Where the coils of a stepper motor turn round the front end of the iron, something must carry the wire and keep it in its place. Heights are from the iron's end face, radii from the shaft axis.

- Eight poles, 45 degrees apart, each 11 mm wide, from 37 to 48.5 mm radius.
- Film liners, 0.25 mm thick, line the slots between them and stand out 1.8 mm. They must be held against the yoke and the shoes, but not covered at the poles' flanks.
- Each coil has eight rows and six layers at 1.18 mm pitch.
- The cover leaves room from 33.1 mm radius to 51.5 mm half-width, and 13 mm high.
- The wire is drawn tight round it, and it sees 130 C.
- One for each motor, 10,000 a year.

Eight saddles bridge the poles, each 10.9 mm wide, so that they stand on the iron between two liners. Their feet taper by 8 degrees to find the way in. The crowns are 3 mm high and rounded, because the first turn bends over them.

Six layers add 7.1 mm, so the coils reach 10.1 mm. The walls that flank them reach 10.6 mm: an octagonal one outside, 2 mm thick, and eight straight ones inside. They start 2 mm above the iron, over the liners' ends.

Three tongues, 1.1 mm thick, reach 3 mm into each slot. They locate the part and hold the liner to the yoke and both shoes. None lies at the poles' flanks, where the wire gives off its heat.

PA6 with 30 % glass stays stiff under the tight wire when hot. It is injection-moulded, with 0.6 degrees of draft on the walls.

The model, in CadQuery:

```python
"""End insulator. Origin: on the stack's end face. Eight saddles stand on the poles, between the liners' ends, and carry the outer wall and the inner ones. Eight sleeves locate it."""

import math
import cadquery as cq

BORE_D = 64
POLES = 8
POLE_TEETH = 6
POLE_TOOTH_PITCH = 7  # degrees, against the rotor's 7.2: less detent torque
POLE_W = 11
NECK_AT = 37  # a pole's neck runs from here to the yoke
YOKE_AT = 48.5
SHOE_T = 3  # at the shoe's tips
SLOT_R = 1
TOOTH_W = 1.5  # at the air gap, 3/8 of the pitch
EDGE_BREAK = 0.3
LINER_T = 0.25
SLEEVE_T = 1.1  # the insulators' sleeves reach into each slot, inside its liner
SLEEVE_L = 5
SLEEVE_LEG = (1.5, 4)  # from and to, along the back of each shoe
SLEEVE_YOKE = 9  # along the yoke they start this far from a pole's middle
SLEEVE_PLAY = 0.05
SLEEVE_DRAFT = 0.5
WIRE_PITCH = 1.18
COIL_ROWS = 8
BRIDGE_T = 3  # the insulator's saddle over a pole's end
WALL_LIFT = 2  # the insulator's walls stand on the saddles' pads, over the liners' ends
PAD_TAPER = 8  # degrees; leads a pad in between two liners
INSULATOR_H = 10.6
INSULATOR_DRAFT = 0.6
OUTER_WALL_T = 2
SHOE_WALL_T = 1.5
SHOE_WALL_W = 24
SHOE_FOOT = (3.5, 20)  # under that wall; it carries the sleeves' ends


def turned(point, angle):
    """A point of the cross-section, turned about the axis."""
    c, s = math.cos(math.radians(angle)), math.sin(math.radians(angle))
    return (point[0] * c - point[1] * s, point[0] * s + point[1] * c, *point[2:])


def polar(radius, angle):
    return turned((radius, 0), angle)


def octagon(half_width, radius):
    corner = (half_width, half_width * math.tan(math.pi / POLES))
    points = [turned(corner, k * 360 / POLES) for k in range(POLES)]
    return cq.Sketch().polygon([*points, points[0]]).vertices().fillet(radius)


SHOE_ANGLE = (POLE_TEETH - 1) / 2 * POLE_TOOTH_PITCH + math.degrees(TOOTH_W / BORE_D)

SLEEVE_FROM = LINER_T + SLEEVE_PLAY  # from the iron
SLEEVE_TO = SLEEVE_FROM + SLEEVE_T
WALL_AT = YOKE_AT - SLEEVE_TO  # the insulator's walls flank the winding
SHOE_WALL_AT = WALL_AT - COIL_ROWS * WIRE_PITCH
SADDLE_W = POLE_W - 2 * SLEEVE_PLAY

YOKE_BEND = (YOKE_AT - 2 * SLOT_R) * math.tan(math.pi / POLES)  # the yoke's corner starts this far from a pole's middle


def shoe_tongue():
    """A tongue along the back of the shoe on +x."""
    tip = cq.Vector(*polar(BORE_D / 2 + SHOE_T, SHOE_ANGLE))
    neck = cq.Vector(NECK_AT, POLE_W / 2, 0)
    # x runs along the shoe's back, y into the slot
    plane = cq.Plane((NECK_AT, POLE_W / 2, WALL_LIFT), tip - neck, (0, 0, -1))
    middle = sum(SLEEVE_LEG) / 2
    rim = plane.toWorldCoords((middle, SLEEVE_FROM, SLEEVE_L)).toTuple()
    return (
        cq.Workplane(plane)
        .center(middle, (SLEEVE_FROM + SLEEVE_TO) / 2)
        .rect(SLEEVE_LEG[1] - SLEEVE_LEG[0], SLEEVE_T)
        .extrude(SLEEVE_L, taper=SLEEVE_DRAFT)
        .edges(cq.selectors.NearestToPointSelector(rim))
        .chamfer(EDGE_BREAK)
    )


def yoke_section(z, inset):
    """The section of the tongue round the yoke's corner."""
    outside, inside, start = YOKE_AT - SLEEVE_FROM - inset, WALL_AT + inset, SLEEVE_YOKE + inset
    pitch = 360 / POLES
    return (
        cq.Workplane("XY", origin=(0, 0, z))
        .moveTo(outside, start)
        .lineTo(outside, YOKE_BEND)
        .tangentArcPoint(turned((outside, -YOKE_BEND), pitch), relative=False)
        .lineTo(*turned((outside, -start), pitch))
        .lineTo(*turned((inside, -start), pitch))
        .lineTo(*turned((inside, -YOKE_BEND), pitch))
        .tangentArcPoint((inside, YOKE_BEND), relative=False)
        .lineTo(inside, start)
        .close()
        .val()
    )


def yoke_tongue():
    """A tongue round the yoke's corner."""
    end = WALL_LIFT - SLEEVE_L
    inset = SLEEVE_L * math.tan(math.radians(SLEEVE_DRAFT))
    sections = [yoke_section(WALL_LIFT, 0), yoke_section(end, inset)]
    tongue = cq.Workplane(obj=cq.Solid.makeLoft(sections, True))

    outside, middle = YOKE_AT - SLEEVE_FROM, (SLEEVE_YOKE + YOKE_BEND) / 2
    corner = (YOKE_AT - 2 * SLOT_R) / math.cos(math.pi / POLES) + 2 * SLOT_R - SLEEVE_FROM
    rim = [
        (outside, middle, end),
        (*polar(corner, 180 / POLES), end),
        turned((outside, -middle, end), 360 / POLES),
    ]
    edges = [tongue.edges(cq.selectors.NearestToPointSelector(p)).val() for p in rim]
    return tongue.newObject(edges).chamfer(EDGE_BREAK)


def insulator_sleeve():
    """Three tongues hold one liner to the yoke and the shoes, and leave the poles' flanks to the wire. A chamfer leads each into the liner."""
    shoe = shoe_tongue()
    next_shoe = shoe.mirror("XZ").rotate((0, 0, 0), (0, 0, 1), 360 / POLES)
    return shoe.union(yoke_tongue()).union(next_shoe)


WALL_BASE = cq.Plane((0, 0, WALL_LIFT), (1, 0, 0), (0, 0, 1))
WALL_H = INSULATOR_H - WALL_LIFT

outer_wall = (
    cq.Workplane(WALL_BASE)
    .placeSketch(octagon(WALL_AT + OUTER_WALL_T, 3))
    .extrude(WALL_H, taper=INSULATOR_DRAFT)
    .cut(
        cq.Workplane(WALL_BASE)
        .placeSketch(octagon(WALL_AT, 2 * SLOT_R - SLEEVE_TO))
        .extrude(WALL_H, taper=-INSULATOR_DRAFT)
    )
)

shoe_walls = (
    cq.Workplane(WALL_BASE)
    .polarArray(SHOE_WALL_AT - SHOE_WALL_T / 2, 0, 360, POLES)
    .rect(SHOE_WALL_T, SHOE_WALL_W)
    .extrude(WALL_H, taper=INSULATOR_DRAFT)
)

shoe_feet = (
    cq.Workplane(WALL_BASE)
    .polarArray(SHOE_WALL_AT - 0.5 - SHOE_FOOT[0] / 2, 0, 360, POLES)
    .rect(*SHOE_FOOT)
    .extrude(SHOE_WALL_T)
)

pad_l = OUTER_WALL_T + WALL_AT - SHOE_WALL_AT + SHOE_WALL_T
pads = (
    cq.Workplane(WALL_BASE)
    .polarArray(WALL_AT + OUTER_WALL_T - pad_l / 2, 0, 360, POLES)
    .rect(pad_l, SADDLE_W)
    .extrude(-WALL_LIFT, taper=PAD_TAPER)
)

crown = BRIDGE_T - WALL_LIFT
flat = SADDLE_W / 2 - crown
bulge = crown * math.sqrt(0.5)
saddle = (
    cq.Workplane("YZ", origin=(SHOE_WALL_AT - 0.5, 0, 0))
    .moveTo(-SADDLE_W / 2, WALL_LIFT)
    .lineTo(SADDLE_W / 2, WALL_LIFT)
    .threePointArc((flat + bulge, WALL_LIFT + bulge), (flat, BRIDGE_T))
    .lineTo(-flat, BRIDGE_T)
    .threePointArc((-flat - bulge, WALL_LIFT + bulge), (-SADDLE_W / 2, WALL_LIFT))
    .close()
    .extrude(WALL_AT - SHOE_WALL_AT + 1)
)
sleeve = insulator_sleeve()

insulator = outer_wall.union(shoe_walls).union(shoe_feet).union(pads)
for k in range(POLES):
    insulator = insulator.union(saddle.rotate((0, 0, 0), (0, 0, 1), k * 360 / POLES))
for k in range(POLES):
    insulator = insulator.union(sleeve.rotate((0, 0, 0), (0, 0, 1), k * 360 / POLES))

result = insulator
```
